We need the underside skin for the left half of a drone's centre wing; 40 a year. Measure x from the aircraft's centreline and y aft from the leading edge.

- Wing section: chord 280 mm, 18% thick, 3.5% camber. The upper skin meets yours on the chord plane.
- The root fairing ends at x = 240 and the outer wing starts at x = 575. Leave a visible seam at both.
- Ribs at x = 244, 380 and 565 are bonded inside.
- Boom fittings and cables come down through x = 514 to 571, y = 23 to 206.
- A flush cover, 87 × 155 mm, is centred at x = 459, y = 99. Its frame, 100 × 168 mm and 2 mm thick, is bonded inside the skin on the same centre.
- An M5 screw with a 9.5 mm head, at x = 400, y = 87, must be reached from below.

Air load is up to 1.2 kPa. Sun, rain and salt air. It should be light and smooth.

ASA stands sun and salt, takes paint, and can be vacuum-formed over a simple plug, which forty a year will justify. The inner face copies the plug, and that is the face the ribs are bonded to. The skin is 1 mm thick; the ribs carry the load.

It runs from x = 241.6 to 574.2, so the seams are 1.6 mm at the fairing and 0.8 mm at the outer wing's joint plane. Its front and rear edges end on the chord plane, less a glue line, and butt against the upper skin.

The openings are routed after forming. The cover's is 88 × 156 mm with 4 mm corners, 0.5 mm clear all round. The boom's notch starts at x = 511 and runs out through the end, so the skin can be offered up from below past the fittings. An 8 mm strip remains between the two. It is the weak spot, and needs care until the cover's frame is bonded behind it. A 14 mm hole lets the M5 head and its key through.

The part in build123d (millimetres):

```python
"""Centre lower skin left. X runs from the aircraft's centreline; the leading edge is at y = -105 and the chord plane at z = 0, with Z up."""

from build123d import *

BOND = 0.1  # glue line
CAMBER = 0.035
SKIN = 1
FAIRING_X = 240
JOINT_X = 575
SEAM = 1.6
ROOT_FOIL = (-105, 280, 0.18)
SPARS = [(-18, 34, 1.9), (85, 20, 1.5)]
SPAR_Y = SPARS[0][0]
JOINER_BOLT_X = 400
JOINER_ACCESS = 14
PLUG_X = 459
PLUG_COVER = ((-44, 44), (-84, 72))
COVER_R = 4


def rod(d, start, end, mode=Mode.ADD):
    way = Vector(end) - Vector(start)
    add(Solid.make_cylinder(d / 2, way.length, Plane(start, z_dir=way)), mode=mode)


def bore(d, start, end):
    rod(d, start, end, Mode.SUBTRACT)


def brick(xs, ys, zs, corner=0, along=Axis.Z):
    """A box between these limits, its edges along one axis rounded."""
    spans = [sorted(pair) for pair in (xs, ys, zs)]
    box = Solid.make_box(*(b - a for a, b in spans), Plane(tuple(a for a, b in spans)))
    return box.fillet(corner, box.edges().filter_by(along)) if corner else box


def pocket(*sizes):
    add(brick(*sizes), mode=Mode.SUBTRACT)


def rim(side):
    """The plane at which an upper (1) or lower (-1) shell is trimmed; it faces the shell."""
    return Plane((0, 0, side * BOND), z_dir=(0, 0, side))


def curve(points, ends=None):
    return Edge.make_spline([Vector(p) for p in points], ends, parameters=list(range(len(points))), scale=False)


def lines(*points):
    return [Edge.make_line(a, b) for a, b in zip(points, points[1:]) if (Vector(a) - Vector(b)).length > 1e-6]


def foil_side(foil, side, swell, camber):
    """Points (y, z) on the upper (1) or lower (-1) side of a NACA four-digit section, swell outside the skin's inner face."""
    front, chord, thick = foil[0] + SKIN, foil[1] - 2 * SKIN, foil[2]

    def at(root):
        u = root * root
        half = 5 * thick * (0.2969 * root - 0.126 * u - 0.3516 * u ** 2 + 0.2843 * u ** 3 - 0.1036 * u ** 4)
        return Vector(front + chord * u, chord * (4 * camber * u * (1 - u) + side * half))

    points = []
    for root in (k / 20 for k in range(21)):
        way = (at(root + 1e-4) - at(root - 1e-4)).normalized()
        points.append(at(root) + Vector(-way.Y, way.X) * side * swell)
    if swell < 0:
        points[-1] = at(1) + Vector(swell / thick, 0)
    return [(p.X, p.Y) for p in points]


def foil_edges(foil, x, side, swell, camber):
    """One side of a section; outside the skin's inner face it ends in a square trailing edge."""
    points = [Vector(x, y, z) for y, z in foil_side(foil, side, swell, camber)]
    if swell <= 0:
        return [curve(points)]
    tail, way = foil[0] + foil[1] - SKIN + swell, points[-1] - points[-2]
    points[-1] += way * (tail - points[-1].Y) / way.Y
    return [curve(points), *lines(points[-1], (x, tail, 0))]


def skin_face(foil, x, side, camber=CAMBER):
    """The section of one skin; upper and lower skin butt in a glue line on the chord plane."""
    front, rear = foil[0], foil[0] + foil[1]
    butts = lines((x, front, 0), (x, front + SKIN, 0)) + lines((x, rear - SKIN, 0), (x, rear, 0))
    return Face(Wire([*foil_edges(foil, x, side, SKIN, camber), *foil_edges(foil, x, side, 0, camber), *butts])).split(rim(side))


CENTRE_SKIN_X = (FAIRING_X + SEAM, JOINT_X - SEAM / 2)
BOOM_NOTCH = ((511, JOINT_X + 20), (-86, 103), 8)  # lugs and cables leave the lower skin

with BuildPart() as skin:
    extrude(skin_face(ROOT_FOIL, CENTRE_SKIN_X[0], -1), amount=CENTRE_SKIN_X[1] - CENTRE_SKIN_X[0], dir=(1, 0, 0))
    pocket(*BOOM_NOTCH[:2], (-40, 0), BOOM_NOTCH[2])
    add(Pos(PLUG_X) * brick(*PLUG_COVER, (-40, 0), COVER_R), mode=Mode.SUBTRACT)
    bore(JOINER_ACCESS, (JOINER_BOLT_X, SPAR_Y, 0), (JOINER_BOLT_X, SPAR_Y, -40))

result = skin.part
```
